Fill the space between the top turns of a transformer's 120 V winding and the flange above it, so that creepage to the 12 V windings outside stays at 4 mm or more.

Datum: the coil's axis, at the flange's underside. The former's tube measures 42.2 x 35 mm outside with 1.7 mm corners. The finished 120 V winding is 61 x 49.4 mm with 10 mm corners, and a 0.4 mm insulating layer is wound tightly over both. That layer may stop 0.5 mm below the flange. The flange's underside slopes by half a degree.

Two sleeved leads, 2 mm thick, rise through this space at (22.5, 11.9) and (28.5, -14.7) mm and turn outward into the flange. A screwdriver's push of 100 N on the flange is partly carried here. Class 105 °C, varnished later. One per transformer, 30,000 a year.

Solid insulation is needed here, as it must hold a creepage path and also back up the flange. Tape is wound on the same machine as the winding, layer by layer with it, so it ends at the same 61 x 49.4 mm outline and gives the outer layer a level bed.

The height is 4.2 mm at the least, growing to about 4.4 mm where the sloping flange rises. Where the outer layer stops 0.5 mm short, the path is 3.7 mm up the margin plus 0.4 mm across that layer's edge, or 4.1 mm.

The tape fills the full depth from the tube outward, 7.2 mm on the long sides and over 9 mm at the ends, so the flange has something firm to rest on. It is built up round the two sleeved leads, and each passes through with no open channel beside it.

The part in FreeCAD (millimetres):

```python
"""Upper margin. z = 0 is at the coil's foot, 42.1 mm below the flange's underside at its lowest, along y = 0."""

import math

import FreeCAD as App
import Part
from FreeCAD import Vector

CORE_W = 95.25
LEG = CORE_W / 6
BASE_T = 1.5
BOBBIN_H, BOBBIN_DRAFT = 47.3, 0.5
TUBE = (21.1, 17.5, 1.7)  # half length, half width, corner radius
FLANGE_W = 62.4
SHELF_T = 2
SHELF_TOP = 45.9
PRIMARY_WIRE = 0.72
PRIMARY = (30.5, 24.7, 10)
COIL_Z, COIL_H = 1.5, 42.1
MARGIN = 4.2  # solid tape at both ends of the primary: 4.1 or more of creepage round the barrier
LEAD_R, LEAD_ROOT = 3, 2  # bends leave 1.4 diameters or more inside, which the enamel bears
LEAD_SUNK = 1.15  # from the shelf's top
PRIMARY_FAN, PRIMARY_RISERS = 25, {"H1": 22.5, "H2": 28.5}  # the slots' angle, and the x of start and finish
SLEEVING = 2  # outside
ROW_X, POLE_PITCH = 40.3, 15
POLE_YS = [(i - 1.5) * POLE_PITCH for i in range(4)]
LEAD_YS = {"H2": POLE_YS[0], "H1": POLE_YS[-1]}
DECK_H = 9
EDGE_R = 0.5
INSERT_PROUD = 0.15
PLATE_T = 0.8
PLATE_FLAT = 4.2
PLATE_BEND_R = 1
TAB_ANGLE = 80
HOOK_R, HOOK_X = 0.6, 5.95  # inside radius of the lead's stripped end, and its centre along the tab
BOBBIN_Z = BASE_T + LEG
BLOCK_Z = BOBBIN_Z + SHELF_TOP
PLATE_Z = BLOCK_Z + DECK_H + INSERT_PROUD
SLOT_Z = SHELF_TOP - LEAD_SUNK - COIL_Z
TAB_ROOT = Vector(
    PLATE_FLAT + PLATE_BEND_R * math.sin(math.radians(TAB_ANGLE)),
    0,
    PLATE_BEND_R * (math.cos(math.radians(TAB_ANGLE)) - 1),
)
TAB = App.Placement(TAB_ROOT, App.Rotation(Vector(0, 1, 0), TAB_ANGLE))  # x runs down the tab's inner face


def upright_edges(shape):
    return [e for e in shape.Edges if e.BoundBox.ZLength > 1]


def outline(half_l, half_w, radius, bottom, height):
    """The coil's outline, raised from bottom by height."""
    block = Part.makeBox(2 * half_l, 2 * half_w, height, Vector(-half_l, -half_w, bottom))
    return block.makeFillet(radius, upright_edges(block))


def tab_of(lead):
    place = Vector(ROW_X, LEAD_YS[lead], PLATE_Z - BOBBIN_Z - COIL_Z)
    return App.Placement(place, App.Rotation()) * TAB


def lead_end(lead):
    """The knee at which a lead leaves its slot in the shelf."""
    centre = tab_of(lead).multVec(Vector(HOOK_X, 0, PLATE_T / 2))
    turn = App.Rotation(Vector(0, 1, 0), -TAB_ANGLE)
    hook = centre + turn.multVec(Vector(0, 0, HOOK_R + PRIMARY_WIRE / 2))
    return Vector(hook.x - (hook.z - SLOT_Z) / math.tan(math.radians(TAB_ANGLE)), centre.y, SLOT_Z)


def lead_route(lead):
    """A lead's corners, from inside its winding up to its slot and along that to the knee."""
    knee = lead_end(lead)
    side = 1 if knee.y > 0 else -1
    # through the upper margin
    x = PRIMARY_RISERS[lead]
    y = knee.y - side * (knee.x - x) * math.tan(math.radians(PRIMARY_FAN))
    return Vector(x, y, COIL_H - MARGIN - LEAD_ROOT), Vector(x, y, SLOT_Z), knee


def sleeve_room(lead):
    start, corner, knee = lead_route(lead)
    up = Vector(0, 0, 1)
    along = (knee - corner).normalize()
    bend_start = corner - up * LEAD_R
    bend_middle = corner + (along - up) * (LEAD_R * (1 - math.sqrt(0.5)))
    bend_end = corner + along * LEAD_R
    path = Part.Wire([
        Part.LineSegment(start, bend_start).toShape(),
        Part.Arc(bend_start, bend_middle, bend_end).toShape(),
        Part.LineSegment(bend_end, knee + along * LEAD_R).toShape(),
    ])
    profile = Part.Wire([Part.Circle(start, up, SLEEVING / 2).toShape()])
    return path.makePipeShell([profile], True, False)


def tube():
    """The bobbin's tube, drafted both ways from the split of the slides at y = 0."""
    half_l, half_w, radius = TUBE
    ridge = half_l + half_w * math.tan(math.radians(BOBBIN_DRAFT))
    corners = [
        (ridge, 0), (half_l, half_w), (-half_l, half_w),
        (-ridge, 0), (-half_l, -half_w), (half_l, -half_w),
    ]
    points = [Vector(x, y, 0) for x, y in corners]
    block = Part.Face(Part.makePolygon(points + points[:1])).extrude(Vector(0, 0, BOBBIN_H))
    return block.makeFillet(radius, [e for e in upright_edges(block) if abs(e.CenterOfMass.y) > radius])


def winding_room(bottom):
    """The channel round the bobbin's tube, under the drafted upper flange."""
    half_l, half_w, radius = TUBE
    reach = FLANGE_W / 2
    top = SHELF_TOP - SHELF_T - COIL_Z
    rise = reach * math.tan(math.radians(BOBBIN_DRAFT))
    points = [
        Vector(-reach, -reach, 0),
        Vector(-reach, reach, 0),
        Vector(-reach, reach, top),
        Vector(-reach, 0, top - rise),
        Vector(-reach, -reach, top),
    ]
    room = Part.Face(Part.makePolygon(points + points[:1])).extrude(Vector(2 * reach, 0, 0))
    room = room.cut(tube())
    on_tube = [
        e for e in room.Edges
        if e.BoundBox.ZMin > bottom
        and abs(e.CenterOfMass.x) < half_l + radius
        and abs(e.CenterOfMass.y) < half_w + radius
    ]
    return room.makeFillet(EDGE_R, on_tube)


bottom = COIL_H - MARGIN
leads = ("H1", "H2")

tape = outline(*PRIMARY, bottom, 2 * MARGIN).common(winding_room(bottom))
for lead in leads:
    tape = tape.cut(sleeve_room(lead))

result = tape.removeSplitter()
Part.show(result)
```
